- Closes the top, right side and server end of a plug-in power supply, and lets in its cooling air: 3.2 l/s, through holes no more than 5 mm across.
- Datum, mm: x from the left, y inwards from the front face, z up from the underside. The bay takes 68 x 40.4.
- Base: left wall's inner face x 0.8, screw holes at y 40 and 176, z 33.3. Right lip's outer face x 67.2, M3 threads at y 25 and 176, z 10.5. Snap points on both seams, at the same heights as the screws, at y 66, 94, 122, 150. Base length 185.
- Front plate: M3 thread at the right wall, y 7.3, z 33.
- Fan: x 2 to 42, up to y 30.5 and z 40.2. It must not catch on the bay's mouth.
- Latch: two 2.5 rivets through the right wall, y 47 and 55, z 29, flush outside.
- Circuit parts reach z 36.4; a card edge leaves the rear below z 6.4.
- Bay key: 4 wide, hangs 4 from the roof at x 50.5, from y 170 inwards.
- Needed: 200,000 a year.

Air and the bay shape this part more than strength does. It is stamped from 0.8 galvanised DX51D in a progressive die, as top, right wall, short left skirt and rear grille in one piece.

The grille has 11 x 5 square holes of 4.6 at 5.5 pitch, about 1,150 mm² open, so 3.2 l/s enters at 2.8 m/s. It stops at z 8, above the card edge. A 4.6 wide keyway runs from the top row of holes over the rear edge to y 169, and clears the bay's key.

The top lies at 39.3 and is cut away for the fan, which stands 0.9 above it. Two lanced ramps, 8 wide and sloped at 8 degrees, rise to about 40.25 just behind the fan. The bay's mouth meets them first and passes over the frame.

Screw and rivet holes in the right wall are countersunk, so the side slides freely. The skirt has extruded collars for its M3 threads. Dimples on the skirt and holes in the right wall click into the base.

CAD program (FreeCAD, mm):

```python
"""Cover."""

import math
import FreeCAD as App
import Part
from FreeCAD import Vector

WIDTH = 68
HEIGHT = 39.3
LENGTH = 185
T, BEND_R = 0.8, 0.8
BEND = T + BEND_R
RELIEF = 1.2
COLLAR_D = 3.8
COLLAR_H = 1
SINK_D = 4.6
CLEAR_D = 3.4
SKIRT_Z = 29
SEAM_Z = (10.5, 33.3)
LEFT_SCREWS = [(0, y, SEAM_Z[1]) for y in (40, 176)]
RIGHT_SCREWS = [(WIDTH, y, SEAM_Z[0]) for y in (25, 176)]
EAR_SCREW = [(WIDTH, 7.3, 33)]
DIMPLE_D, DIMPLE_H, DIMPLE_Y = 2, 0.4, (66, 94, 122, 150)  # they click into holes, and bond the long seams
LEFT_DIMPLES, RIGHT_DIMPLES = [(T, y, SEAM_Z[1]) for y in DIMPLE_Y], [(WIDTH - T, y, SEAM_Z[0]) for y in DIMPLE_Y]
RAMP, RAMP_ANGLE, RAMPS = (8, 7), 8, [(x, 37.5, HEIGHT) for x in (12, 32)]  # lances lead the fan's frame into the bay
VENT, VENT_PITCH, VENTS, VENT_Z, GRILLE_Z = 4.6, 5.5, (11, 5), 22.8, 8
KEYWAY_X, KEYWAY_LENGTH = WIDTH / 2 + 3 * VENT_PITCH, 16  # takes the bay's key, which stops a unit that is upside down
FAN_DEPTH = 28
FAN_Y = 2.5
FAN_BAY = (43.5, FAN_Y + FAN_DEPTH + 0.5)  # floor and cover are cut away for the fan
RIVETS = [(WIDTH, y, 29) for y in (47, 55)]
RIVET_HOLE = 2.6
RIVET_HEAD = 3.8


def outline(origin, u, v, *corners):
    """A face through corners (u, v) or, where they are square, (u, v, radius)."""
    points = [origin + u * c[0] + v * c[1] for c in corners]
    rounds = []
    for i, (point, corner) in enumerate(zip(points, corners)):
        radius = corner[2] if len(corner) == 3 else 0
        back = (points[i - 1] - point).normalize() * radius
        ahead = (points[(i + 1) % len(points)] - point).normalize() * radius
        middle = point + (back + ahead) * (1 - math.sqrt(0.5))
        rounds.append((radius, point + back, middle, point + ahead))
    edges = []
    for i, (radius, start, middle, end) in enumerate(rounds):
        edges.append(Part.LineSegment(rounds[i - 1][3], start).toShape())
        if radius:
            edges.append(Part.Arc(start, middle, end).toShape())
    return Part.Face(Part.Wire(edges))


def rounded_rectangle(center, u, v, width, height, radius):
    """A face about center, with round corners."""
    a, b = width / 2, height / 2
    return outline(center, u, v, (-a, -b, radius), (a, -b, radius), (a, b, radius), (-a, b, radius))


def bend(corner, leg, other_leg, length, radius=BEND_R, t=T):
    """A square bend in sheet. Its legs leave the outer corner; it runs along leg x other_leg."""
    r = radius + t
    outer, inner = r - r * math.sqrt(0.5), r - radius * math.sqrt(0.5)

    def at(a, b):
        return corner + leg * a + other_leg * b

    profile = Part.Wire([
        Part.Arc(at(0, r), at(outer, outer), at(r, 0)).toShape(),
        Part.LineSegment(at(r, 0), at(r, t)).toShape(),
        Part.Arc(at(r, t), at(inner, inner), at(t, r)).toShape(),
        Part.LineSegment(at(t, r), at(0, r)).toShape(),
    ])
    return Part.Face(profile).extrude(leg.cross(other_leg) * length)


def side(x, points):
    """The points on a plane across x."""
    return [Vector(x, y, z) for _, y, z in points]


def countersinks(body, points, sink=SINK_D, hole=CLEAR_D):
    """Countersunk holes in the right wall."""
    for point in side(WIDTH, points):
        body = body.cut(Part.makeCylinder(hole / 2, T, point, -X))
        body = body.cut(Part.makeCone(sink / 2, 0, sink / 2, point, -X))
    return body


X, Y, Z = Vector(1, 0, 0), Vector(0, 1, 0), Vector(0, 0, 1)

bay_x, bay_y = FAN_BAY
left, right, rear, eave = T + BEND, WIDTH - BEND, LENGTH - BEND, HEIGHT - BEND

top = outline(
    Vector(0, 0, HEIGHT - T), X, Y,
    (bay_x - 1, T, 0.5), (right, T), (right, rear), (left, rear), (left, bay_y), (bay_x - 1, bay_y, 1),
).extrude(Z * T)
right_wall = outline(
    Vector(WIDTH - T, 0, 0), Y, Z,
    (T, T, 0.5), (LENGTH, T, 1), (LENGTH, eave - RELIEF, 0.5), (rear - RELIEF, eave - RELIEF, 0.5), (rear - RELIEF, eave), (T, eave),
).extrude(X * T)
left_skirt = outline(
    Vector(T, 0, 0), Y, Z,
    (bay_y, SKIRT_Z, 1), (rear - RELIEF, SKIRT_Z, 1), (rear - RELIEF, eave), (bay_y, eave),
).extrude(X * T)
vents = []
for i in range(VENTS[0]):
    for j in range(VENTS[1]):
        center = Vector(
            WIDTH / 2 + (i - (VENTS[0] - 1) / 2) * VENT_PITCH,
            LENGTH,
            VENT_Z + (j - (VENTS[1] - 1) / 2) * VENT_PITCH,
        )
        vents.append(rounded_rectangle(center, X, Z, VENT, VENT, 0.5).extrude(-Y * T))
rear_grille = outline(
    Vector(0, LENGTH, 0), X, Z,
    (T + 0.1, GRILLE_Z, 1), (WIDTH - T - 0.1, GRILLE_Z, 1), (WIDTH - T - 0.1, eave - 2 * RELIEF), (right, eave - RELIEF), (right, eave), (left, eave), (T + 0.1, eave - RELIEF),
).extrude(-Y * T).cut(vents)
cover = top.fuse([
    bend(Vector(WIDTH, T, HEIGHT), -Z, -X, rear - RELIEF - T),
    right_wall,
    bend(Vector(T, bay_y, HEIGHT), X, -Z, rear - RELIEF - bay_y),
    left_skirt,
    bend(Vector(left, LENGTH, HEIGHT), -Y, -Z, right - left),
    rear_grille,
]).removeSplitter()

# keyway
keyway_z = VENT_Z + VENTS[1] // 2 * VENT_PITCH
cover = cover.cut(
    Part.makeBox(VENT, LENGTH - rear + 1, HEIGHT - keyway_z, Vector(KEYWAY_X - VENT / 2, rear - 1, keyway_z))
).cut(
    rounded_rectangle(Vector(KEYWAY_X, LENGTH, HEIGHT), X, Y, VENT, 2 * KEYWAY_LENGTH, 1).extrude(-Z * T)
)

for x, y, z in RAMPS:
    window = Part.makeBox(RAMP[0] + 0.1, RAMP[1], T, Vector(x - (RAMP[0] + 0.1) / 2, y - RAMP[1] / 2, z - T))
    lance = (
        Part.makeBox(RAMP[0], RAMP[1] - 0.15, T, Vector(-RAMP[0] / 2, -(RAMP[1] - 0.15), -T))
        .rotated(Vector(0, 0, 0), X, -RAMP_ANGLE)
        .translated(Vector(x, y + RAMP[1] / 2, z))
    )
    corner = Vector(x - RAMP[0] / 2, y + RAMP[1] / 2, z)
    root = Part.Face(Part.makePolygon([
        corner,
        corner + Vector(0, -T * math.tan(math.radians(RAMP_ANGLE)), -T),
        corner + Vector(0, 0, -T),
        corner,
    ])).extrude(X * RAMP[0])
    cover = cover.cut(window).fuse(lance).fuse(root).removeSplitter()

cover = countersinks(cover, RIGHT_SCREWS + EAR_SCREW)
cover = countersinks(cover, RIVETS, RIVET_HEAD, RIVET_HOLE)

# Extruded collars, tapped M3, behind the sheet.
cover = cover.fuse([Part.makeCylinder(COLLAR_D / 2, T + COLLAR_H, point, X) for point in side(T, LEFT_SCREWS)])
cover = cover.cut([Part.makeCylinder(1.5, T + COLLAR_H, point, X) for point in side(T, LEFT_SCREWS)])

# Cones pressed out of the sheet.
for place in LEFT_DIMPLES:
    dimple = Part.makeCone(DIMPLE_D / 2 + DIMPLE_H, DIMPLE_D / 2, DIMPLE_H, Vector(*place), -X)
    cover = cover.fuse(dimple).cut(dimple.translated(X * T))
cover = cover.cut([Part.makeCylinder(DIMPLE_D / 2 + DIMPLE_H, T, point, X) for point in side(WIDTH - T, RIGHT_DIMPLES)])

result = cover.removeSplitter()
Part.show(result)
```
